This cover closes the fixed end of a hollow-shaft gear reducer. Heights run outward from the end face of the iron tooth ring on which it sits.

- Centre on that ring, 134.992 mm across and free for 12 mm down.
- Hold a ball bearing, 78 mm outside, from +2 to +12, within 0.008 mm of the ring's axis. A shim of 72 × 77.2 mm backs it up to +13, against 700 N outward.
- Hold a 60 × 75 × 8 shaft seal; the shaft ends at +23.
- The customer's link lies at +10, located by 96 H7 or 142 H7. Its 16 M6 bolts pass through on a 122 mm circle (11.25° + 22.5° steps).
- Four M6 threads on that circle (0° + 90° steps), from −16 down, hold the cover; the link lies flat above them.
- Clear a moving gear rim, 103.4 mm across, that ends at −0.5.
- Keep grease within 114 mm diameter.
- The unit warms by 50 K.
- 1,500 a year.

The fit on the iron ring settles the material. Over 50 K an aluminium bore of 135 mm would open by 0.08 mm against the iron; C45 steel stays close to the 0.008 mm play. The cover is turned from tube and drilled, and the pilot, its seat and the bearing seat are ground in one holding to keep them in line.

A skirt 3.5 mm thick reaches 7 mm down over the ring. The flange is 10 mm thick at the bolts. Four counterbores, 12 mm wide and 7 mm deep, sink the 6 mm screw heads below the link face. A web of 1.5 mm parts the shim from the seal, whose bore is 8.5 mm deep, so the seal sits 0.5 mm under the edge.

An O-ring groove, 109 to 113 mm across, lies inside the bolt holes and keeps them dry. The room above the gear rim is 104 mm wide and runs in as a grease pocket round the bearing hub.

The part in CadQuery (millimetres):

```python
"""Front cover. z runs outward along the axis from the reducer's rear end; the tooth ring's end face, height 0 in the brief, is at z = 65."""

import cadquery as cq

LENGTH = 88
FRONT_SKIRT_Z = 58
SPLINE_TOP = 65
FLANGE_Z = 75  # mounting face of the fixed side
EDGE = 0.5  # chamfer of edges and lead-ins
BREAK = 0.3  # chamfer of small edges
ROOT = 0.4  # radius in the corner of a seat
FLANGE_D = 142
BOSS_D = 96
BOSS_FILLET = 1
WEB_D = 72  # shoulder between a shaft bearing and its seal
FRONT_ROOM_D = 104  # clears the flexspline's open end
FRONT_HUB_D, FRONT_FLOOR_Z, FRONT_FILLET = 85, 71, 1  # grease room round the front bearing
BOLT = 6
FIXED_PCD, FIXED_BOLTS = 122, 16
CLEARANCE = {4: 4.5, 5: 5.5, 6: 6.6}
FRONT_SCREW = 6
FRONT_SCREWS = 4
FRONT_SINK_D = 12
FRONT_SINK = 7
SPLINE_D = 135  # the size 40 circular spline's pilot
BEARING_D = 78
FRONT_BEARING_Z = 67
SHIM_TOP = 78
SHAFT_SEAL_D, SHAFT_SEAL_W = 75, 8
SEAL_SUNK = 0.5
SHAFT_SEAL_SEAT = SHAFT_SEAL_W + SEAL_SUNK
SPLINE_O_RING = (109, 1.5, 2.0, 1.15)


def C(size):
    """A chamfered corner of a section."""
    return cq.Sketch.chamfer, size


def R(size):
    """A rounded corner of a section."""
    return cq.Sketch.fillet, size


def section(*corners):
    """Half section of a turned piece through corners (diameter, z), each with its C() or R() if it has one."""
    points = [(d / 2, z) for d, z, *_ in corners]
    half = cq.Sketch().polygon(points + points[:1])
    for d, z, *edge in corners:
        for how, size in edge:
            corner = cq.selectors.NearestToPointSelector((d / 2, z, 0))
            how(half.reset().vertices(corner), size)
    return half.reset()


def o_ring_groove(o_ring, z):
    """Ring that cuts the groove upward from a face at z."""
    bore, _, width, depth = o_ring
    return cq.Workplane("XY", origin=(0, 0, z)).circle(bore / 2 + width).circle(bore / 2).extrude(depth)


cover = cq.Workplane("XZ").placeSketch(section(
    (FLANGE_D, FRONT_SKIRT_Z, C(EDGE)), (FLANGE_D, FLANGE_Z, C(EDGE)), (BOSS_D, FLANGE_Z, R(BOSS_FILLET)), (BOSS_D, LENGTH, C(EDGE)),
    (SHAFT_SEAL_D, LENGTH, C(EDGE)), (SHAFT_SEAL_D, LENGTH - SHAFT_SEAL_SEAT, R(ROOT)), (WEB_D, LENGTH - SHAFT_SEAL_SEAT),
    (WEB_D, SHIM_TOP), (BEARING_D, SHIM_TOP, R(ROOT)), (BEARING_D, FRONT_BEARING_Z, C(EDGE)), (FRONT_HUB_D, FRONT_BEARING_Z),
    (FRONT_HUB_D, FRONT_FLOOR_Z, R(FRONT_FILLET)), (FRONT_ROOM_D, FRONT_FLOOR_Z, R(FRONT_FILLET)), (FRONT_ROOM_D, SPLINE_TOP, C(BREAK)),
    (SPLINE_D, SPLINE_TOP, R(ROOT)), (SPLINE_D, FRONT_SKIRT_Z, C(EDGE)))).revolve(360, (0, 0, 0), (0, 1, 0))
cover = cover.cut(o_ring_groove(SPLINE_O_RING, SPLINE_TOP))

result = (
    cover.copyWorkplane(cq.Workplane("XY", origin=(0, 0, FLANGE_Z)))
    .polarArray(FIXED_PCD / 2, 180 / FIXED_BOLTS, 360, FIXED_BOLTS)
    .cskHole(CLEARANCE[BOLT], CLEARANCE[BOLT] + 2 * EDGE, 90)
    .polarArray(FIXED_PCD / 2, 0, 360, FRONT_SCREWS)
    .hole(CLEARANCE[FRONT_SCREW])
    .polarArray(FIXED_PCD / 2, 0, 360, FRONT_SCREWS)
    .cskHole(FRONT_SINK_D, FRONT_SINK_D + 2 * EDGE, 90, FRONT_SINK)
)
```
